In a circuit breaker the handle closes the contacts through a pawl. While a ledge props the pawl's tip, the handle's push reaches the contact carrier. Once the ledge moves away, the pawl must fold and let the carrier fall, even if the handle is held.

Datum: the pawl's stud on the carrier; 0° points to the ledge, and heights are from the carrier's face.

- Stud: 2 mm in diameter, 4 mm high. A wall lies at 4.5 mm.
- Link: 1.2 mm wire, entering from above, 3.1 mm from the stud at 8°. It pushes with about 17 N along a line 1.8 mm from the stud's centre.
- Ledge: begins 7.4 mm from the stud, on the 0° line, between heights 0.15 and 2.15 mm. It withdraws along that line, and 0.4 mm of travel must free the pawl.
- Folding: 48° toward the ledge's side.
- Backward swing: at least 8° before meeting a 1.6 mm post at (3.1, 3.1) mm.
- Quantity: 3,000,000 a year.

The pawl turns a 17 N push into a small force on the latch. The tip bears 7.6 mm from the stud, so the ledge carries 17 × 1.8/7.6 = 4 N and little friction has to be overcome to trip.

I mould it in glass-filled, flame-retardant PA6, which gives hub, eye and latch face in one shot.

- **Tip:** it ends 7.8 mm from the stud, which gives the 0.4 mm overlap. The pressure there is 4/(0.4 × 2) = 5 MPa.
- **Latch face:** flat and on the line through the stud's centre, so the load hardly pushes the ledge in or out. The body is cut back behind it to clear the ledge.
- **Body:** 2 mm thick and 3.6 mm wide. At the cut-back the bending stress is about 4 × 1.8/(2 × 1.8²/6) = 7 MPa.
- **Hub:** 4.2 mm long in the 4.5 mm space. It keeps the thin body square on the stud, and the wall keeps it from coming off.

The part in OpenSCAD (millimetres):

```openscad
// Pawl. The link presses on its eye with 17 N, of which 4 N reach the latch at its tip. Once freed it folds, and the carrier falls open.
// The stud's axis is the z axis and the ledge lies toward +x; z = 0 is 2.5 mm below the carrier's face.

$fn = 96;
eps = 0.01;

function polar(radius, angle) = radius * [cos(angle), sin(angle)];

DRAFT = 0.6;
PLAY = 0.1;
PIN_D = 2;
HUB_R = 1.9;
LINK_D = 1.2;
PAWL_EYE = polar(3.1, 8);
PAWL_L = 7.8;
PAWL_BACK = 1.8;
TRIP_Z = 2.65;
TRIP_TOP = 4.65;
CLEAR_Z = 6.85;

function unit(v) = v / norm(v);

// Arc that rounds the convex corner p between its neighbours a and b.
function corner(a, p, b, r, steps = 24) =
    let (
        u = unit(a - p),
        v = unit(b - p),
        half = acos(u * v) / 2,
        centre = p + unit(u + v) * r / sin(half),
        first = atan2(-u.y, -u.x) - 90,
        turn = 180 - 2 * half
    )
    [for (i = [0 : steps]) centre + polar(r, first + turn * i / steps)];

// A counterclockwise polygon; a third number rounds that corner.
module outline(points) {
    n = len(points);
    xy = [for (p = points) [p[0], p[1]]];
    polygon([
        for (i = [0 : n - 1])
            each len(points[i]) == 3
                ? corner(xy[(i + n - 1) % n], xy[i], xy[(i + 1) % n], points[i][2])
                : [xy[i]]
    ]);
}

// A round boss with draft; it narrows toward the end.
module boss(d, start, end) {
    translate([0, 0, start])
        cylinder(h = end - start, r1 = d / 2, r2 = d / 2 - (end - start) * tan(DRAFT));
}

// A bore that runs without draft.
module journal(place, d, start, end) {
    translate([place.x, place.y, start - eps])
        cylinder(h = end - start + 2 * eps, d = d);
}

module pawl() {
    difference() {
        union() {
            translate([0, 0, TRIP_Z])
                linear_extrude(height = TRIP_TOP - TRIP_Z)
                    outline([
                        [0, -PAWL_BACK],
                        [4.3, -PAWL_BACK, 1.5],
                        [5.8, 0],
                        [PAWL_L, 0],
                        [PAWL_L - 0.4, PAWL_BACK, 0.8],
                        [0, PAWL_BACK]
                    ]);
            boss(2 * HUB_R, TRIP_Z, CLEAR_Z);
        }
        journal([0, 0], PIN_D + PLAY, TRIP_Z, CLEAR_Z);
        journal(PAWL_EYE, LINK_D + PLAY, TRIP_Z, TRIP_TOP);
    }
}

pawl();
```
